- Through this passage in a vacuum furnace's door the operator looks at the load.
- Datum: the door's axis and the outer face of its flange. The passage runs parallel to the axis, 145 mm to the right and 55 mm below.
- It crosses two domed 304L walls, measured outward along its own centreline: the pressure wall from 276 to 285 mm, and the water jacket's skin from 305 to 309. Both slope by about 7° here.
- At 330 mm it meets the plain end of a bought KF40 stub, 44.5 mm outside and 40 inside, which carries the window.
- The view continues through a 30 mm hole in the heat shield.
- Vacuum inside, water at 3 bar around it between the walls. Every joint must be tight.
- 12 a year.

The stub settles the section. Tube of 44.45 mm with a 2 mm wall meets it almost edge to edge for a butt weld, and its bore of 40.45 mm does not narrow the view through the 30 mm hole.

Between the walls the tube sees water at 3 bar outside and vacuum inside, 4 bar in all: 0.4 × 22.2 / 2 = 4.4 MPa. The thin wall is ample.

The length is 60 mm, from 270 to 330. Since the walls slope, the tube shows unevenly on each side. Inside the pressure wall it stands out by at least 3 mm, enough for a vacuum weld made from the inside. Outside the jacket at least 18 mm remain, which keeps the stub's weld away from the jacket's.

It is 304L because it is welded into two 304L walls. Two square saw cuts in standard tube finish it.

The part in FreeCAD (millimetres):

```python
"""Sight tube, about its own centreline: z = 0 is the end at the stub, 330 mm out from the flange's outer face, and z runs inward."""

import FreeCAD as App
import Part
from FreeCAD import Vector

IN = 25.4

SIGHT_L = 60
SIGHT_TUBE = 1.75 * IN
SIGHT_WALL = 2
bore = SIGHT_TUBE - 2 * SIGHT_WALL

outside = Part.makeCylinder(SIGHT_TUBE / 2, SIGHT_L)
inside = Part.makeCylinder(bore / 2, SIGHT_L)
sleeve = outside.cut(inside)

result = sleeve
Part.show(result)
```
